Top cover of a robot's body, lifted off for service. 300 a year; tooling money is short. x forward, y left from the middle, z from the floor.

- Covers below end at z = 683, standing 269 in front, 257 behind and 247 at the sides. Leave a narrow gap.
- Tower: x −167 to 107, outboard of y = 135, R35 corners; 1.5 mm joint.
- Inside, a light carrier reaches z = 997 from x = 87 to 160, y ±90. A 22 mm camera at (105, 42) looks up, its top at z = 1,005.
- A laser scanner at x = 212 looks out up to z = 701: ahead over y ±100, and to the right from x −100 to 165.
- Fans need 3,000 mm² of outlet at the rear.
- Front light panel: 216 by 134 opening, R28, middle at z = 838.
- Right side: a lid, 118 by 51, R4, at x = 33, z = 790.

Short tooling money and a shell about half a metre across point to thermoforming. The hood is ABS with a 3 mm wall, drawn over a tool that leaves downward.

That asks for sloping sides, so the front and flanks lean in 8° and the rear 10°. The foot, at z = 687, continues the covers below with a 4 mm gap. The roof is a 1,900 mm arc that clears the carrier in front and falls toward the rear, where nothing tall stands. Its front edge is rounded at 70, the rear one at 46 and the upright corners at 42.

Three slots open through the lower edge up to z = 701. Their ends slope. The front and rear ones are 220 long at the top, and the right one runs from x = −108 to 174. The rear slot gives about 3,400 mm².

Routing also cuts the tower's place, the light panel's opening, a 120 by 53 opening for the lid, and a 28 mm hole over the camera.

The part in FreeCAD (millimetres):

```python
"""Hood."""

import math
import FreeCAD as App
import Part
from FreeCAD import Vector

FRONT, REAR, LEFT, RIGHT = Vector(1, 0, 0), Vector(-1, 0, 0), Vector(0, 1, 0), Vector(0, -1, 0)
UP, DOWN = Vector(0, 0, 1), Vector(0, 0, -1)
WALL = 3
SEAM = 1.5
END_CROWN, HOOD_CROWN, CORNER_R = 1600, 2500, 42
HOOD = {"z": 687, "rear": (256, 10), "front": (268, 8), "side": (246, 8)}
ROOF_R, ROOF_APEX, ROOF_FRONT_R, ROOF_REAR_R = 1900, (420, 1036), 70, 46
SLOT_TOP, SLOT_RAMP, END_SLOT, SIDE_SLOT = 701, 24, (-134, 134), (-132, 198)      # the scanner looks out in front and at the side; the fans' air leaves at the rear
FRONT_PANEL, PANEL_R = (216, 134, 838), 28      # width, height, middle
HOOD_HATCH = (33, 790, 120, 53)      # middle x, z, length, height
ROOF_EYE, ROOF_EYE_D = (105, 42), 28
TOWER_X = -30
TOWER_HALF = 137
TOWER_IN = 135
TOWER_R = 35


def block(x0, x1, y0, y1, z0, z1):
    return Part.makeBox(x1 - x0, y1 - y0, z1 - z0, Vector(x0, y0, z0))


def frame(point, x_dir, z_dir):
    return App.Placement(point, App.Rotation(x_dir, z_dir.cross(x_dir), z_dir, "ZXY"))


def cylinder(radius, height, place):
    shape = Part.makeCylinder(radius, height)
    shape.Placement = place
    return shape


def polygon(points, radius=0):
    points = [Vector(u, v, 0) for u, v in points]
    if not radius:
        return Part.Face(Part.makePolygon([*points, points[0]]))
    corners = []
    for before, corner, after in zip([points[-1], *points[:-1]], points, [*points[1:], points[0]]):
        a, b = (before - corner).normalize(), (after - corner).normalize()
        half = a.getAngle(b) / 2
        reach = radius / math.tan(half)
        middle = corner + (a + b).normalize() * (radius / math.sin(half) - radius)
        corners.append((corner + a * reach, middle, corner + b * reach))
    edges = []
    for (start, middle, end), following in zip(corners, [*corners[1:], corners[0]]):
        edges += [Part.Arc(start, middle, end).toShape(), Part.makeLine(end, following[0])]
    return Part.Face(Part.Wire(edges))


def rounded(u, v, width, height, radius):
    x, y = width / 2, height / 2
    return polygon([(u - x, v - y), (u + x, v - y), (u + x, v + y), (u - x, v + y)], radius)


def along_x(outline, x0, x1):
    """Extrudes an outline drawn in y and z."""
    return outline.extrude(UP * (x1 - x0)).transformed(frame(Vector(x0, 0, 0), LEFT, FRONT).toMatrix())


def slope(degrees):
    return math.tan(math.radians(degrees))


def crown_axis(way):
    """Radius, foot, outward normal and axis of one crowned, leaning face."""
    face = "front" if way.x > 0 else "rear" if way.x < 0 else "side"
    distance, lean = HOOD[face]
    radius = END_CROWN if way.x else HOOD_CROWN
    normal, up = (way + UP * slope(lean)).normalize(), (UP - way * slope(lean)).normalize()
    foot = way * distance + UP * HOOD["z"] - normal * radius - up * 400
    return radius, foot, normal, up


def crown(way, t):
    """What lies behind one crowned, leaning face."""
    radius, foot, normal, up = crown_axis(way)
    return cylinder(radius - t, 1200, frame(foot, normal * -1, up))


def cross_edges(part):
    return [e for e in part.Edges if abs(e.CenterOfMass.y) < 1 and abs(e.CenterOfMass.x) > 100]


def side_edges(part):
    return [e for f in part.Faces if abs(f.CenterOfMass.y) > 150 for e in f.Edges]


ROOT = 10      # the hood's form runs on this far below its foot


def hood_form(t=0):
    form = block(-320, 320, -320, 320, HOOD["z"] - ROOT, 1100)
    form = form.common(cylinder(ROOF_R - t, 800, frame(Vector(ROOF_APEX[0], -400, ROOF_APEX[1] - ROOF_R), DOWN, LEFT)))
    for way in (FRONT, REAR, LEFT, RIGHT):
        form = form.common(crown(way, t))
    for pick, radius in ((-1, ROOF_FRONT_R), (0, ROOF_REAR_R)):
        edges = [e for e in cross_edges(form) if e.CenterOfMass.z > SLOT_TOP]
        edges.sort(key=lambda e: e.CenterOfMass.x)
        form = form.makeFillet(radius - t, [edges[pick]])
    return form.makeFillet(CORNER_R - t, [e for e in side_edges(form) if e.CenterOfMass.z > SLOT_TOP])


def on_skin(start, way):
    """Where a line from inside leaves the hood's form, and the normal there."""
    radius, foot, _, up = crown_axis(way)
    arm = start - foot
    arm = arm - up * arm.dot(up)
    step = way - up * way.dot(up)
    a, b, c = step.dot(step), arm.dot(step), arm.dot(arm) - radius ** 2
    run = (math.sqrt(b * b - a * c) - b) / a
    return start + way * run, (arm + step * run).normalize()


def hood_cut(outline, way, x=0, z=SLOT_TOP, depth=40):
    """Lays an outline, drawn as seen along x or y, on a face of the hood: square to the opposite face, on which the hood lies under the router."""
    start = Vector(x, 0, z)
    hit = on_skin(start, way)[0]
    normal = on_skin(start, way * -1)[1] * -1
    u, v = hit.y if way.x else hit.x, hit.z
    place = frame(hit, UP.cross(normal), normal) * App.Placement(Vector(-u, -v, -depth), App.Rotation())
    return outline.extrude(UP * (2 * depth)).transformed(place.toMatrix())


def panel_opening():
    width, height, middle = FRONT_PANEL
    return hood_cut(rounded(0, middle, width, height, PANEL_R), FRONT, z=middle)


def slot_opening(span, radius=0):
    (start, end), below = span, 16
    run = SLOT_RAMP / (SLOT_TOP - HOOD["z"]) * below
    return polygon([(start - run, HOOD["z"] - below), (end + run, HOOD["z"] - below), (end - SLOT_RAMP, SLOT_TOP), (start + SLOT_RAMP, SLOT_TOP)], radius)


def hood_slot(way):
    span = END_SLOT if way.x else SIDE_SLOT
    return hood_cut(slot_opening(span, 6), way, sum(span) / 2)


def tower_gap(gap):
    return rounded(TOWER_X, TOWER_IN + 200 - gap, 2 * (TOWER_HALF + gap), 400, TOWER_R)


def hood_hatch_opening():
    x, z, length, height = HOOD_HATCH
    return hood_cut(rounded(x, z, length, height, 5), RIGHT, x, z)


hood = hood_form().cut(hood_form(WALL))
hood = hood.common(block(-400, 400, -400, 400, HOOD["z"], 1100))
hood = hood.cut(tower_gap(SEAM).extrude(UP * 1100))
hood = hood.cut(Part.makeCylinder(ROOF_EYE_D / 2, 200, Vector(*ROOF_EYE, 900)))
hood = hood.cut(along_x(slot_opening(END_SLOT), -400, -200))
for opening in (hood_slot(FRONT), hood_slot(RIGHT), panel_opening(), hood_hatch_opening()):
    hood = hood.cut(opening)

result = hood.removeSplitter()
Part.show(result)
```
